Two rocking plates, each with a pair of road wheels, tip about one cross shaft under a track unit. Distances are from the frame's middle plane.

The frame holds the shaft in two urethane cones with 25.4 mm bores, ending 35 mm out on each side. The outboard plate, 7.94 mm thick, starts at 35 mm and turns with the shaft. The inboard plate tips by itself on two bronze bushes, 22 mm bore and 15 mm long, starting at 38 and 59 mm. Its boss ends at 74 mm and needs 0.2 mm of end play. A flanged bushing, with a spigot 15.9 mm across and 5 mm long, and an M10 × 30 bolt keep it on.

Either pair of wheels may take the full 3,000 N, acting 72 mm out. Grease is supplied; some water will get in. 3,000 a year.

One shaft in two diameters suits the two supports: 25 mm through the cones, then a 21.94 mm journal for the bushes, ground because bronze wears quickly on a rough surface. The journal starts at 38 mm, where the bending is 3,000 × 34 = 102 N·m and the stress, allowing for the bolt's drilled hole, 101 MPa. Even reckoned to the frame's middle plane, the 25 mm part sees only 3,000 × 72 / 1,534 = 141 MPa. S355 bright bar carries that easily and can be welded to the outboard plate. A 4 mm taper joins the diameters, so there is no sharp step at the loaded section.

The outboard end runs through the plate's full thickness and has a 5 mm bevel, which gives the weld depth without a bead standing out.

The inboard end stops at 74.2 mm. The flanged bushing therefore clamps against the shaft and leaves the boss its 0.2 mm of play. A 16 mm recess, 5.5 mm deep, takes the spigot, so side loads do not reach the bolt. The M10 thread lies behind it. Zinc plating covers the rest.

The model, in CadQuery:

```python
"""Rocker shaft, along z from its outboard end toward inboard; the frame's middle plane is at z = 42.94."""

import cadquery as cq

RUN_OUT = 6
ROCKER_T = 7.94
SLEEVE_L = 60
CONE_FLANGE = 5
SHAFT_D = 25
BOSS_END = 74
PIVOT_BUSH, BUSHES_Y = (22, 25, 15), (38, 59)  # wrapped bronze bushes, ISO 3547
JOURNAL_D = PIVOT_BUSH[0] - 0.06
SHAFT_TAP = 32
SHAFT_BEVEL = 5
END_FLOAT = 0.2
SPIGOT = (16, 5)


def section(*points):
    """Half of a round piece's section, as (radius, height)."""
    return cq.Workplane("XZ").polyline(points).close()


ROCKER_Y = SLEEVE_L / 2 + CONE_FLANGE
SHAFT_END = BOSS_END + END_FLOAT
SHAFT_L = ROCKER_Y + ROCKER_T + SHAFT_END


def tapped(d, depth, end):
    """A blind thread in the end of a shaft, with its drilled run-out."""
    core, drilled = {10: 8.5, 12: 10.2}[d] / 2, depth + RUN_OUT
    return section(
        (0, end),
        (d / 2, end),
        (d / 2, end - depth),
        (core, end - depth),
        (core, end - drilled),
        (0, end - drilled - 0.6 * core),
    )


def shaft_journal():
    """From the shaft's tip to the long taper behind the journal."""
    r, root = JOURNAL_D / 2, SHAFT_L - SHAFT_END + BUSHES_Y[0]
    return [(r - 0.5, SHAFT_L), (r, SHAFT_L - 1), (r, root), (SHAFT_D / 2, root - 4)]


shaft = (
    section(
        (0, 0),
        (0, SHAFT_L),
        *shaft_journal(),
        (SHAFT_D / 2, SHAFT_BEVEL),
        (SHAFT_D / 2 - SHAFT_BEVEL, 0),
    )
    .revolve(360, (0, 0, 0), (0, 1, 0))
    .cut(tapped(10, SHAFT_TAP, SHAFT_L).revolve(360, (0, 0, 0), (0, 1, 0)))
    .cut(
        cq.Workplane("XY", origin=(0, 0, SHAFT_L))
        .circle(SPIGOT[0] / 2)
        .extrude(-(SPIGOT[1] + 0.5))
    )
)

result = shaft
```
